The front of our track frame is a folded steel channel whose top is slotted so that the front wheel can stand in it. Please design the piece that stiffens the top round this slot.

Datum: the wheel's axle, x rearward, y from the middle. The beam's top skin is 10 mm thick and its upper face lies 111 mm above the axle. It is flat to y ±113, where the bends begin. The slot is 128 wide and runs from the beam's front at x -79 to x 241.

The wheel's flange has a radius of 189 and can be pushed 80 mm back. The wheel may press sideways with up to 10 kN. A slack chain hangs above, so stay within 40 mm of the beam's top. Mud and stones; hands come near it in service. 300 a year.

The slot leaves two thin prongs of beam top, so the stiffener has to follow both and join them behind the wheel. A flat horseshoe of 15 mm S355 does this, cut on the laser and welded down. From x 7 rearward it brings the prongs to 25 mm.

Its own slot is 148 wide, which leaves a 10 mm ledge of beam on each side for a fillet of leg 8. Outside it stops at y ±110, on the flat.

The fork ends at x 241. With the wheel 80 mm back, that lower edge is 195.6 mm from the axle, 6.6 mm clear of the flange.

Behind the slot the plate tapers to a rounded tail at x 390, so the stiffness fades out instead of ending at a weld straight across the beam. The upper edges are broken by 0.4 mm for the hands.

The model, in CadQuery:

```python
"""Nose plate. x and y are from the wheel's axle; z = 0 is the underside, on the beam's top, 111 above the axle."""

import cadquery as cq

EDGE_BREAK = 0.4  # on the upper edges, which hands meet
FORK_END = 241
NOSE_T = 15
NOSE_HALF = [(FORK_END, 74, 25), (7, 74, 3), (7, 98, 3), (44, 110, 20), (255, 110, 40)]
NOSE_APEX, NOSE_TIP_R = 440, 52


def mirrored(half):
    """The corners of the other half, in reverse order."""
    return [(x, -y, radius) for x, y, radius in reversed(half)]


corners = NOSE_HALF + [(NOSE_APEX, 0, NOSE_TIP_R)] + mirrored(NOSE_HALF)

part = cq.Workplane("XY").polyline([(x, y) for x, y, _ in corners]).close().extrude(NOSE_T)
for x, y, radius in corners:
    part = part.edges(cq.selectors.NearestToPointSelector((x, y, NOSE_T / 2))).fillet(radius)

result = part.faces(">Z").edges().chamfer(EDGE_BREAK)
```
